This is the removable side of a stone saw's loop handle. It closes the housing's half on a flat seam, over live wiring. Positions are (forward, up) from the spindle's axis, in mm.

- Seam outline: post front (57,21) (56.5,90) (32,147), back (23,38) (35.5,90) (11,151); grip outside (17,142) (-27,135) (-72,118) (-82,99) (-45,34), inside (27,104.5) (-21,93.5) (-50,88) (-28,52).
- Tapping screws, 4.2 mm, reach 11 mm past the seam at (50,84) (-9,127) (-58,112) (-46,52), through housing recesses 8.8 across, 1.5 deep.
- Switch 34×16 at (16,117), its terminal block 7×9 at (36,120) and capacitor 14.5×8.5 at (11,129), tilted 10°, reach up to 9 mm in. Trigger 20×13 at (24,100); button boot 13.2 across at (26,116).
- Cord clamp at (-39,110) reaches 12 mm in.
- Touchable metal gear case, 84 across at (13,20), with a lug at (38,64) and a rear channel 32 wide.
- The motor's live leads leave the handle through a notch in the housing, 8 wide at (47,42) and open to the seam.

A gloved hand pushes 150 N. Make 60,000 yearly.

The cover has to complete a grip, hold the switch and keep live wires away from a metal case that people touch. I mould it in PA6-GF30 V0, which insulates, resists flame and is stiff enough for a handle.

- **Shell:** the wall is 2.5 mm. The grip's half is up to 17.7 mm deep, so the closed handle is about 35 mm wide, and the cord clamp fits inside.
- **Inner wall:** another 2.5 mm wall follows the gear case's rim, channel and lug. It shuts the wiring off from the metal and from the fan's air. It stands about 0.6 mm clear of the rim, so the cover closes on the seam and not on the case.
- **Ribs:** crossed ribs cradle the switch and capacitor with 0.1 mm of play a side, so the trigger's pull can hardly shift the switch.
- **Screws:** each boss ends in an 8.5 mm spigot that enters the housing's 8.8 mm recess. The spigots locate the cover before the screws bite in their 3.4 mm pilots.
- **Button:** a raised boss gives the boot a longer hole to grip than the bare wall would.

The part in CadQuery (millimetres):

```python
"""Handle cover.

The origin is on the motor's axis, not the spindle's. Z runs from the blade toward the motor, with the seam at Z = 54.
HANDLE brings the positions measured from the spindle here, and turns them back by 25 degrees.
"""

from math import atan2, cos, radians, sin, tan
import cadquery as cq


def polar(r, angle, about=(0, 0)):
    return about[0] + r * cos(radians(angle)), about[1] + r * sin(radians(angle))


WALL = 2.5
DRAFT = 1
MODULE = 0.8
PINION_TEETH = 18
GEAR_TEETH = 37
HELIX = 22
MOTOR_ANGLE = 82
FACE_MODULE = MODULE / cos(radians(HELIX))
MOTOR_AT = polar(FACE_MODULE * (PINION_TEETH + GEAR_TEETH) / 2, MOTOR_ANGLE)
JOINT_Z = 54
LUG_D = 10
LUG_Z = 36
LOW_LUG_R = 47.5
LOW_LUGS = (218, 310)
CASE_SCREWS = [polar(51, 85), *(polar(LOW_LUG_R, a) for a in LOW_LUGS)]
BARREL_R = 42
BAND_X = 47
BAND_W = 33
HANDLE = cq.Location((-MOTOR_AT[0], -MOTOR_AT[1], JOINT_Z), (0, 0, 1), 25)  # the seam's plane, raked back about the spindle
POST_FRONT, POST_BACK, POST_HALF, POST_DOME = [(57, 21), (56.5, 90), (32, 147)], [(11, 151), (35.5, 90), (23, 38)], 16, (-35, 66)
GRIP = [((29, 144.5), (42, 107), (10.5, 1, 8)), ((17, 142), (27, 104.5), (13.5, 1, 10)), ((5, 138.5), (11, 101), (15, 1, 13)),
        ((-10, 137.5), (-5, 96.5), (16.5, 1, 15)), ((-27, 135), (-21, 93.5), (17, 1, 15)), ((-43, 129), (-33, 94), (16.5, 1, 14)),
        ((-57, 123), (-42, 94), (16, 2, 11)), ((-72, 118), (-47, 92.5), (15.5, 3, 6.5)), ((-82, 99), (-50, 88), (15.5, 4, 4.5)),
        ((-76, 76), (-50, 80), (15.5, 4, 4)), ((-64, 54), (-42, 66), (15, 4, 4)), ((-45, 34), (-28, 52), (15, 3.5, 4)),
        ((-22, 20), (-11, 42), (15, 3, 4))]
PAD_H, PAD_NOTCHES = 0.7, [(-6, 137), (-22, 135), (-36, 131), (-48, 127)]
POST_PAD, PAD_POINT = [(66, 91), (30, 111), (10, 155), (66, 155)], [(66, -2), (101, 13), (101, -2)]
GRIP_PAD = [(36, 116), (2, 118.5), (-16, 117), (-31, 113), (-43, 108.5)]
HANDLE_SCREWS = [(50, 84), (-9, 127), (-58, 112), (-46, 52)]
SWITCH, SWITCH_BOX, SWITCH_MID = cq.Location((26, 116, 0), (0, 0, 1), 10), (34, 16, 17), cq.Location((-10, 2.5, 0))
TRIGGER_X = -5
TRIGGER_L = 20
TRIGGER_W = 13
BOOT_D = 13
LEAD_ANGLE = 58
HEEL = (-121, 42)
LOAD_BLOCK = (7, 9, 15)
LOAD_BLOCK_AT = cq.Location((10.5, 2.5, 0))
CAPACITOR, CAPACITOR_BOX = SWITCH * cq.Location((-12.5, 15, 0)), (14.5, 8.5, 18)


def placed(location, body):
    return cq.Workplane(obj=body.val().moved(location))


def turned(*points):
    """Round about Z, from the (radius, z) corners of its section."""
    return cq.Workplane("XZ").polyline(points).close().revolve(360, (0, 0, 0), (0, 1, 0))


def peg(d, z0, z1, draft=DRAFT):
    """d across at z0, narrowing toward z1."""
    return turned((0, z0), (d / 2, z0), (d / 2 - abs(z1 - z0) * tan(radians(draft)), z1), (0, z1))


def block(length, width, z0, z1, draft=DRAFT, r=0):
    """length x width at z0, narrowing toward z1."""
    sections = []
    for z, less in ((z0, 0), (z1, abs(z1 - z0) * tan(radians(draft)))):
        section = cq.Sketch().rect(length - 2 * less, width - 2 * less)
        if r:
            section = section.vertices().fillet(r - less).reset()
        sections.append(section.moved(cq.Location((0, 0, z))))
    return cq.Workplane("XY").placeSketch(*sections).loft(ruled=True)


def post(inset):
    """One side of the handle's front post, from a little behind the seam."""
    dome = (
        cq.Workplane("XZ")
        .moveTo(118, -5)
        .lineTo(0, -5)
        .lineTo(0, POST_HALF - inset)
        .lineTo(84, POST_HALF - inset)
        .tangentArcPoint((118, -5), relative=False)
        .close()
        .revolve(360, (0, 0, 0), (0, 1, 0))
    )
    outline = (
        cq.Workplane("XY", origin=(0, 0, -1.5))
        .moveTo(*POST_FRONT[0])
        .threePointArc(*POST_FRONT[1:])
        .lineTo(*POST_BACK[0])
        .threePointArc(*POST_BACK[1:])
        .close()
        .val()
    )
    face = cq.Face.makeFromWires(outline)
    outline = face.fillet2D(6.5, face.Vertices()).outerWire()
    if inset:
        outline = outline.offset2D(-inset)[0]
    body = (
        cq.Workplane("XY")
        .add(outline)
        .toPending()
        .extrude(POST_HALF + 3, taper=8)
        .intersect(placed(cq.Location((*POST_DOME, 0), (0, 0, 1), 180), dome))
    )
    if inset < WALL:
        body = body.edges().filter(lambda e: e.BoundingBox().zmin > 0).fillet(3 - inset)
    return body


def grip(inset):
    """One side of the grip and its heel, from a little behind the seam."""
    rails = [cq.Edge.makeSpline([cq.Vector(*p) for p in points], parameters=list(range(len(GRIP)))) for points in zip(*GRIP)]
    sections, steps = [], 2 * len(GRIP) - 2
    for step in range(steps + 1):
        outer, inner, shape = (rail.positionAt(step / 2, mode="parameter") for rail in rails)
        half, crown, r = shape.toTuple()
        across = inner - outer
        a, b, top = inset, across.Length - inset, half - inset
        # the rounded corners start and end this far from the sharp ones
        lean = atan2(top + 1, crown)
        reach = (r - inset) * tan(lean / 2)
        dx, dz = reach * cos(lean), reach * sin(lean)
        side = (
            cq.Workplane(cq.Plane(outer, across, across.cross(cq.Vector(0, 0, 1))))
            .moveTo(a, -1)
            .lineTo(a + crown - dx, top - dz)
            .tangentArcPoint((a + crown + reach, top), relative=False)
            .lineTo(b - crown - reach, top)
            .tangentArcPoint((b - crown + dx, top - dz), relative=False)
            .lineTo(b, -1)
            .wire()
            .val()
        )
        skin = cq.Edge.makeSpline([side.positionAt(k / 14) for k in range(15)], parameters=list(range(15)))
        sections.append(cq.Wire.assembleEdges([skin, cq.Edge.makeLine(skin.endPoint(), skin.startPoint())]))
    return cq.Workplane(obj=cq.Solid.makeLoft(sections))


def handle_half():
    post_pad = (
        cq.Workplane("XY")
        .polyline(POST_PAD)
        .close()
        .extrude(20, both=True)
        .union(cq.Workplane("YZ", origin=(50, 0, 0)).polyline(PAD_POINT).close().extrude(16))  # runs down the front to a point on the seam
        .intersect(post(-PAD_H))
    )
    grip_pad = (
        cq.Workplane("XY", origin=(0, 0, -0.5))
        .moveTo(*GRIP_PAD[0])
        .spline(GRIP_PAD[1:], includeCurrent=True)
        .lineTo(-68, 132)
        .lineTo(0, 155)
        .lineTo(25, 150)
        .close()
        .pushPoints(PAD_NOTCHES)
        .ellipse(9.5, 3.5, rotation_angle=110)
        .extrude(20)
        .intersect(grip(-PAD_H))
    )
    return (
        grip(0)
        .union(grip_pad)
        .union(post(0).union(post_pad))
        .intersect(cq.Workplane("XY").box(400, 400, 100, centered=(True, True, False)))
    )


def handle_room():
    """Inside either half, with the crossed ribs that cradle switch and capacitor."""
    middle = SWITCH * SWITCH_MID
    ribs = (
        placed(middle, block(SWITCH_BOX[0] + 15, 2, 18, 3).translate((5, 0, 0)))
        .union(placed(middle, block(2, 50, 18, 3).translate((-12, 0, 0))))
        .union(placed(middle, block(2, 28, 18, 6).translate((7, 19, 0))))  # takes the pull on the trigger, and lets the capacitor's leads by
        .union(placed(CAPACITOR, block(19, 2, 18, 6)))
        .union(placed(CAPACITOR, block(2, 10, 18, 3).translate((0, 5, 0))))
    )
    for place, (length, width, height) in ((middle, SWITCH_BOX), (SWITCH * LOAD_BLOCK_AT, LOAD_BLOCK), (CAPACITOR, CAPACITOR_BOX)):
        ribs = ribs.cut(placed(place, cq.Workplane("XY").box(length + 0.2, width + 0.2, height)))
    return post(WALL).union(grip(WALL)).cut(ribs)


def trigger_window():
    return placed(SWITCH, block(TRIGGER_L + 1.2, 16, -1, TRIGGER_W / 2 + 0.4).translate((TRIGGER_X, -15, 0)))


def cover_openings():
    """Trigger and lock button."""
    return [placed(HANDLE, trigger_window().mirror("XY")), placed(HANDLE * SWITCH, peg(BOOT_D, -8, -18, 0.5))]


def case_room(grow):
    """What the gear case's rim, side channels and top lug take from the cover's feet."""
    top = JOINT_Z + 2
    x, y = CASE_SCREWS[0]
    return [peg(2 * (BARREL_R + 0.9 + grow), LUG_Z, top), block(2 * (BAND_X - 0.5 + grow), BAND_W + 2 * grow, LUG_Z, top, r=2),
            block(LUG_D + 2 + 2 * grow, 24 + 2 * grow, LUG_Z, top, r=5.8 + grow).translate((x, y - 6, 0))]


room = handle_room()
for x, y in HANDLE_SCREWS:
    room = room.cut(peg(9.2, 18, -2).translate((x, y, 0)))
for wall in case_room(WALL):  # shuts the wiring off from the metal and the fan's blast
    room = room.cut(placed(HANDLE.inverse, wall).mirror("XY"))

half = handle_half().union(placed(SWITCH, peg(BOOT_D + 8, 0, 16, 8))).cut(room)
for x, y in HANDLE_SCREWS:  # spigots that locate the cover
    half = half.union(peg(8.5, 0, -1.5).translate((x, y, 0)))
    half = half.cut(peg(3.4, -1.5, 11.8, 0.5).translate((x, y, 0)))

cover = placed(HANDLE, half.mirror("XY"))
for opening in cover_openings() + case_room(0):
    cover = cover.cut(opening)

# laps the seam under the leads
lap_r, lap_foot, lap_tip = BARREL_R + 2.1, 1.7 / 2, 1.7 / 2 - 4 / tan(radians(88))
lap = (
    cq.Workplane("XZ")
    .polyline([(lap_r - lap_foot, JOINT_Z), (lap_r + lap_foot, JOINT_Z), (lap_r + lap_tip, JOINT_Z + 4), (lap_r - lap_tip, JOINT_Z + 4)])
    .close()
    .revolve(28, (0, 0, 0), (0, 1, 0))
    .rotate((0, 0, 0), (0, 0, 1), LEAD_ANGLE - 14)
)
cover = cover.union(lap)
cover = cover.union(block(2, 6, JOINT_Z, JOINT_Z - 1.8).translate((HEEL[0] + 1, HEEL[1], 0)))  # land for the gate

result = cover
```
